Behind the rotor of an orchard trencher a chute drops granular fertiliser, up to 0.3 kg a second, into the open trench, with its toe about 125 mm below ground in wet soil; this part closes one side of it, two to a machine and 400 a year. Take the top of the chute's floor as the datum: the floor runs straight to a point 147 mm back and 375 mm down, and the feed trough's wall rises from the datum to 26 mm back and 90 mm up. The chute's rear sheet starts 100 mm back and 96 mm up, bends at 178 mm back and 270 mm down, and ends 224 mm back and 345 mm down; floor and rear sheet are 80 mm wide and 2 mm thick.

The side's outline follows its neighbours: the trough's wall, the floor and the bent rear sheet. It covers the edges of both sheets and ends flush with their outer faces, so each joint to them is a flush corner weld, run from outside along the side's edge; a fillet would find no corner there. Against the trough's wall the side stands on edge, and there a plain fillet weld joins it. The outline shows where the rear sheet's bend goes, but nothing keeps the sheet from sliding, so it is set flush and clamped before it is tacked.

Between the two sheets the passage narrows from 114 mm at the top of the floor to 63 mm at the bend, then opens to 79 mm at the mouth. The wider mouth gives damp granules and clods room to fall clear.

The sheet is 2 mm S235, the same as the floor and rear, so the welds to them join equal thicknesses. The part is flat and laser cut, with no fold and no tool, and the two sides are the same piece.

The whole outline is broken by 0.3 mm on both faces. The top and the mouth, which stay free, need it, because powder coating thins on a sharp edge and fertiliser would start rust there; on the welded edges the small bevel does no harm.

The part in build123d (millimetres):

```python
"""Chute side.

x points forward and z up from the tool's pivot; y = 0 is the middle of the sheet's thickness.
The brief's datum, the top of the chute's floor, lies at x = -360.5, z = -145.1.
"""

from math import atan2, cos, degrees, dist, pi, radians, sin, tan
from build123d import *

TROUGH_T = 3
TROUGH = [(-396, -10), (-356, -150), (-292, -150), (-240, -13)]
CHUTE_BACK, CHUTE_TOE = [(-461, -49), (-539, -415, 4), (-585, -490)], (-508, -520)
SHEET = 1.5
EDGE_BREAK = 0.3  # the cut edges are ground off with a flap wheel before the sheet is welded and coated


def along(point, angle, length):
    return point[0] + length * cos(radians(angle)), point[1] + length * sin(radians(angle))


def heading(a, b):
    return degrees(atan2(b[1] - a[1], b[0] - a[0]))


def outline(points, plane=Plane.XY):
    """A face through the points; a third number rounds that corner."""
    edges, corners = [], []
    for a, b, c in zip(points[-1:] + points[:-1], points, points[1:] + points[:1]):
        r = b[2] if len(b) > 2 else 0
        back, on = heading(b, a), heading(b, c)
        half = ((on - back + 180) % 360 - 180) / 2
        leg = r / tan(radians(abs(half)))
        corners.append((along(b, back, leg), along(b, on, leg)))
        if r:
            edges.append(Edge.make_three_point_arc(corners[-1][0], along(b, back + half, r / sin(radians(abs(half))) - r), corners[-1][1]))
    edges += [Edge.make_line(a[1], b[0]) for a, b in zip(corners, corners[1:] + corners[:1]) if dist(a[1], b[0]) > 1e-6]
    return plane * Face(Wire(edges))


def side_plate(points, t):
    """A flat piece that stands in the xz plane, centred on y = 0."""
    extrude(outline(points, Plane.XZ), t / 2, both=True)


def break_edges(sheet, size, t=SHEET, free=lambda middle: True):
    """Both corners of the cut edges that free picks: here the whole outline, welded edges too. Size 0 leaves the sheet as it comes off the laser."""
    through = lambda edge: abs(edge.length - t) < 0.001
    rims = [edge for face in sheet.faces() if any(map(through, face.edges())) for edge in face.edges()]
    if size:
        chamfer([e for e in rims if not through(e) and not (e.is_closed and e.length < 25 * pi) and free(e @ 0.5)], size)


GATE_WAY = heading(TROUGH[1], TROUGH[0])
CHUTE_FRONT = [along(along(TROUGH[1], GATE_WAY, 6), GATE_WAY + 90, TROUGH_T), CHUTE_TOE]
edge = EDGE_BREAK

top, way = CHUTE_BACK[0], heading(*CHUTE_BACK[:2])
with BuildPart() as side:
    side_plate([top, along(top, way + 90, 10), along(along(TROUGH[1], GATE_WAY, 100), GATE_WAY + 90, TROUGH_T), *CHUTE_FRONT, *CHUTE_BACK[:0:-1]], 2)
    break_edges(side, edge, 2)

result = side.part
```
